A motor and its planetary gears stand still inside a turning roller tube of 45.6 mm bore, and this housing holds them in line so that the rotor, whose bearings sit in the two shields, keeps an air gap of 0.2 mm. Counted from the cable end, it takes the rear shield's 40.05 mm spigot from 0 to 7.5 mm, the stator (41.03 mm) from 33.5 to 73.5 mm, the front shield (42.05 mm) from 89.5 mm, the ring gear (42.15 mm) from 100.5 mm and the gearbox cover (42.25 mm) from 119.5 to 128 mm; all but the rear shield enter from the gear end. Up to 1,250 N mm of reaction must reach the rear shield even if that shield's press fit slips, both end pieces have three pockets 3.5 mm inside the housing's ends, and 20,000 sets are built a year.

With a 0.2 mm air gap, the seats for stator and shields must share one axis. I therefore let the bores step one way only, from 40 mm at the cable end to 42.2 mm at the gear end. They are bored from one end and ground in one holding, and each piece passes the later seats freely before it reaches its own.

The outside is 44 mm, which leaves 0.8 mm to the turning tube. The wall is then 2 mm at the rear, 1.5 mm round the stator and 0.9 mm at the cover.

A 2 mm long cone leads the stator into its seat and a 0.5 mm shoulder stops it. A 0.4 mm step stops the front shield.

Steel tube of S355 can be dented without cracking, so three stakes at each end are punched into the pockets after fitting. If the rear press slipped, each stake there would take 1,250 / (3 × 20) = 21 N.

CAD program (OpenSCAD, mm):

```openscad
// Motor housing.

$fn = 96;

WALL = 2.5;
CABLE_BEARING_WIDTH = 8;  // ball bearing 6001-2RS C3
REAR_BEARING_WIDTH = 5;   // BEARING 696
FRONT_BEARING_WIDTH = 5;  // BEARING 6800
BEARING_AT = 1;
SOCKET_L = 11;
LAND = 2;
HOUSING_D = 44;
REAR_SEAT = 40;
MOTOR_SEAT = 41;
PASSAGE = 41.2;
FRONT_SEAT = 42;
RING_SEAT = 42.1;
COVER_SEAT = 42.2;
FLANGE_T = 2;
LEAD_ROOM = 11;
WAVE_ROOM = 1;
STACK_L = 40;
OVERHANG = 13;
COIL_CLEAR = 3;
NECK_L = 6.5;
FAST_W = 5;
SLOW_W = 7;
END_FLOAT = 0.25;
CARRIER_T = 5;
WASHER_T = 0.5;
COLLAR_T = 1;
DENTS = 3;
// [d, bore, punch, depth]
REAR_STAKE = [HOUSING_D, REAR_SEAT, 1.5, 0.8];
COVER_STAKE = [HOUSING_D, COVER_SEAT, 1.5, 0.8];
STAKE_IN = 3.5;
REAR_SHIELD_AT = BEARING_AT + CABLE_BEARING_WIDTH;
HOUSING_AT = REAR_SHIELD_AT + SOCKET_L - WALL + FLANGE_T;
WAVE_AT = REAR_SHIELD_AT + SOCKET_L + LEAD_ROOM;
ROTOR_AT = WAVE_AT + WAVE_ROOM;
STACK_AT = ROTOR_AT + REAR_BEARING_WIDTH + COIL_CLEAR + OVERHANG;
FRONT_SHIELD_AT = STACK_AT + STACK_L + OVERHANG + COIL_CLEAR;
RING_AT = FRONT_SHIELD_AT + FRONT_BEARING_WIDTH + NECK_L - WASHER_T;
FAST_AT = RING_AT + WASHER_T + END_FLOAT;
SUN_CARRIER_AT = FAST_AT + FAST_W + END_FLOAT;
SLOW_AT = SUN_CARRIER_AT + CARRIER_T + WASHER_T + END_FLOAT;
OUTPUT_AT = SLOW_AT + SLOW_W + END_FLOAT;
COVER_L = CARRIER_T + COLLAR_T + WALL;
HOUSING_L = OUTPUT_AT + COVER_L - HOUSING_AT;
STACK_Z = STACK_AT - HOUSING_AT;
FRONT_Z = FRONT_SHIELD_AT - HOUSING_AT;
RING_Z = RING_AT - HOUSING_AT;
COVER_Z = OUTPUT_AT - HOUSING_AT;

module dent_spheres(dent, z, r) {
    for (i = [0 : DENTS - 1])
        rotate([0, 0, i * 360 / DENTS])
            translate([dent[0] / 2 + dent[2] - dent[3], 0, z])
                sphere(r);
}

// A sleeve with a ring of dents punched into its wall.
module dented(dent, z) {
    d = dent[0];
    bore = dent[1];
    punch = dent[2];
    difference() {
        union() {
            children();
            intersection() {
                dent_spheres(dent, z, punch + (d - bore) / 2);
                translate([0, 0, z])
                    cylinder(h = 2 * d, d = (d + bore) / 2, center = true);
            }
        }
        dent_spheres(dent, z, punch);
    }
}

// (diameter, z), listed from the gear end; z counts from the cable end.
// Each piece passes the seats before its own
// freely; a cone leads the stator in, and a shoulder stops it.
cone = STACK_Z + STACK_L;
housing_bore = [
    [COVER_SEAT, HOUSING_L], [COVER_SEAT, COVER_Z],
    [RING_SEAT, COVER_Z], [RING_SEAT, RING_Z],
    [FRONT_SEAT, RING_Z], [FRONT_SEAT, FRONT_Z],
    [PASSAGE, FRONT_Z], [PASSAGE, cone + LAND],
    [MOTOR_SEAT, cone], [MOTOR_SEAT, STACK_Z],
    [REAR_SEAT, STACK_Z], [REAR_SEAT, 0]
];

module plain_housing() {
    rotate_extrude()
        polygon(concat(
            [for (p = housing_bore) [p[0] / 2, p[1]]],
            [[HOUSING_D / 2, 0], [HOUSING_D / 2, HOUSING_L]]
        ));
}

dented(COVER_STAKE, HOUSING_L - STAKE_IN)
    dented(REAR_STAKE, STAKE_IN)
        plain_housing();
```
